- Upright plate that carries a laser's cutting head along a horizontal rail.
- Datum: the rail's centreline and the plate's middle; x along the rail, z up.
- On its back: two guide blocks, each 61.4 mm long, at x = ±33, with M4 threads at ±13 mm both ways from each block's middle. Two belt clamps with M4 threads at x = ±51, z = 28.75 and 52.75.
- On its front: a head bracket, M4 at x = ±18, z = 60; a mirror mount, M4 at (17.7, 111.4) and (6.4, 122.7).
- On its top edge, at z = 142: a cable chain's tab, two M4 screws at x = 36 and 54.
- Travel is ±800 mm. Its side edges meet rubber buffers whose faces stand at ±870 mm.
- Two inductive end switches, at x = ±868 mm from the rail's middle and z = 81, look at its back from 1.5 mm away. Each trips as a side edge reaches its middle.
- The belt pulls with up to 270 N.
- 60 a year.

Blocks, belt, head and mirror all hang on this one plate, so their holes should come from one clamping. That means milling, from 6061-T6 plate.

The width lies between two limits. The blocks reach out to ±63.7 mm, and the end switches leave 68 mm at the ends of travel. At ±65 mm the plate covers the blocks, trips a switch only 3 mm past the end of travel, and stops 5 mm short of the buffers in normal work.

It runs from z = -22, just below the blocks, up to the chain's tab at 142. The tab's screws go into the top edge, and this sets the thickness: 10 mm leaves 3 mm of metal on each side of an M4 thread. The sixteen other holes are plain 4.5 mm clearance holes.

The belt pulls about 41 mm above the rail. At 270 N that is 11 N m, or 167 N on each block, which is little for a rail guide.

The model, in build123d:

```python
"""Carriage plate. z counts from the floor, and the rail's centreline lies at 1010; the plate's back lies on y = 0."""

from build123d import *

EX, EY, EZ = Vector(1, 0, 0), Vector(0, 1, 0), Vector(0, 0, 1)
PITCH = {3: 0.5, 4: 0.7, 5: 0.8, 6: 1, 8: 1.25, 10: 1.5, 16: 2}
CLEAR = {3: 3.4, 4: 4.5, 5: 5.5, 6: 6.6, 8: 9, 10: 11, 14: 15.5, 16: 18}
SIDE_TOP = 858
SEAT_T = 12
SEAT_TOP = SIDE_TOP + SEAT_T
RAIL_20 = dict(w=20, h=17.5, waist=14.6, hole=6, head=9.5, sink=8.5, top=30, gap=4.6, wide=44, long=77.5, steel=50.5, holes=(36, 32), thread=5, deep=6, length=3340)
RAIL_15 = dict(w=15, h=15, waist=11, hole=4.5, head=7.5, sink=5.3, top=28, gap=4.3, wide=34, long=61.4, steel=39.4, holes=(26, 26), thread=4, deep=5, length=1760)
SOLE_T = 11
SOLE_Z = SEAT_TOP + RAIL_20["top"]
SOLE_TOP = SOLE_Z + SOLE_T
RIB_H = 49
SADDLE_T = 15
SADDLE_Z = SOLE_TOP + RIB_H
BEAM_Y = (190, 260)
BEAM_Z = SADDLE_Z + SADDLE_T
BEAM_H = 100
BEAM_TOP = BEAM_Z + BEAM_H
X_RAIL_Z = 1010
X_BLOCK_X = 33
CARRIAGE_HALF, CARRIAGE_T, CARRIAGE_Z, CARRIAGE_Y = 65, 10, (988, 1152), BEAM_Y[0] - RAIL_15["top"]  # the last is where its back stands on the machine
BELT_PITCH = 3
PULLEY_HUB, PULLEY_FLANGE, PULLEY_FACE = 7.5, 1.2, 16.5
PULLEY_L, PULLEY_MID = PULLEY_HUB + 2 * PULLEY_FLANGE + PULLEY_FACE, PULLEY_HUB + PULLEY_FLANGE + PULLEY_FACE / 2
FORK_Z = 1047
X_BELT_Z = FORK_Z - PULLEY_L / 2 + PULLEY_MID
CLAMP_X = 17 * BELT_PITCH
CLAMP_SCREW = 12
DECK_T = 10
MIRROR_H = 30
RAY_Y = CARRIAGE_Y - CARRIAGE_T - MIRROR_H
RAY_Z = BEAM_TOP + DECK_T + MIRROR_H
MOUNT_Z = (-22, -12)
MOUNT_SCREW = 8
HEAD_BRACKET_Z = 1064
HEAD_BRACKET_T = 12
HEAD_SCREWS_X = (-18, 18)
TAB_X = 45
TAB_SCREW = 9


def facing(at, way):
    return Plane(at, z_dir=way).location


def rods(d, starts, way, length, mode=Mode.ADD):
    with Locations([facing(at, way) for at in starts]):
        Cylinder(d / 2, length, align=(Align.CENTER, Align.CENTER, Align.MIN), mode=mode)


def holes(d, starts, way, depth):
    rods(d, starts, way, depth, Mode.SUBTRACT)


def blind_threads(m, starts, way, depth):
    """Tapped holes, drilled three pitches deeper."""
    holes(m - PITCH[m], starts, way, depth + 3 * PITCH[m])
    holes(m, starts, way, depth)


def prism(sketch, axis, limits, mode=Mode.ADD):
    """Extrudes a sketch of (y, z), (x, z) or (x, y) between two limits on the third axis; one number is a width about zero."""
    low, high = sorted(limits) if isinstance(limits, (tuple, list)) else (-limits / 2, limits / 2)
    plane, way = {"X": (Plane.YZ, EX), "Y": (Plane.XZ, EY), "Z": (Plane.XY, EZ)}[axis]
    extrude(sketch.moved(Pos(way * low) * plane.location), amount=high - low, dir=way, mode=mode)


def outline(corners, radii=0):
    """A polygon with one radius for all corners, or one for each."""
    radii = radii if isinstance(radii, (tuple, list)) else [radii] * len(corners)
    with BuildSketch() as shape:
        Polygon(*corners, align=None)
        for corner, radius in zip(corners, radii):
            if radius:
                fillet(shape.vertices().sort_by_distance(Vector(corner))[0], radius)
    return shape.sketch


def oblong(x, y, radius=0):
    (x0, x1), (y0, y1) = [v if isinstance(v, (tuple, list)) else (-v / 2, v / 2) for v in (x, y)]
    return outline([(x0, y0), (x1, y0), (x1, y1), (x0, y1)], radius)


def about(middle, width):
    return middle - width / 2, middle + width / 2


def spots(place, points):
    return [(place * Pos(Vector(p))).position for p in points]


def block_screws(rail):
    return [(a * rail["holes"][0] / 2, b * rail["holes"][1] / 2, rail["top"]) for a in (-1, 1) for b in (-1, 1)]


MIRROR_3 = Plane((0, RAY_Y, RAY_Z), x_dir=(1, 0, -1), z_dir=(-1, 0, -1)).location
MOUNT_SCREWS = [(s * MOUNT_SCREW, -MIRROR_H, sum(MOUNT_Z) / 2) for s in (-1, 1)]
CLAMP_SCREWS = [(s * CLAMP_X, z) for s in (-1, 1) for z in about(X_BELT_Z, 2 * CLAMP_SCREW)]

with BuildPart() as plate:
    prism(oblong(2 * CARRIAGE_HALF, CARRIAGE_Z, 4), "Y", (-CARRIAGE_T, 0))
    blocks = [(s * X_BLOCK_X + u, X_RAIL_Z + v) for s in (-1, 1) for u, v, _ in block_screws(RAIL_15)]
    head = [(x, HEAD_BRACKET_Z + HEAD_BRACKET_T / 2) for x in HEAD_SCREWS_X] + [(p.X, p.Z) for p in spots(MIRROR_3, MOUNT_SCREWS)]
    holes(CLEAR[4], [(x, 0, z) for x, z in blocks + head + CLAMP_SCREWS], -EY, CARRIAGE_T)
    blind_threads(4, [(x, -CARRIAGE_T / 2, CARRIAGE_Z[1]) for x in about(TAB_X, 2 * TAB_SCREW)], -EZ, 8)

result = plate.part
```
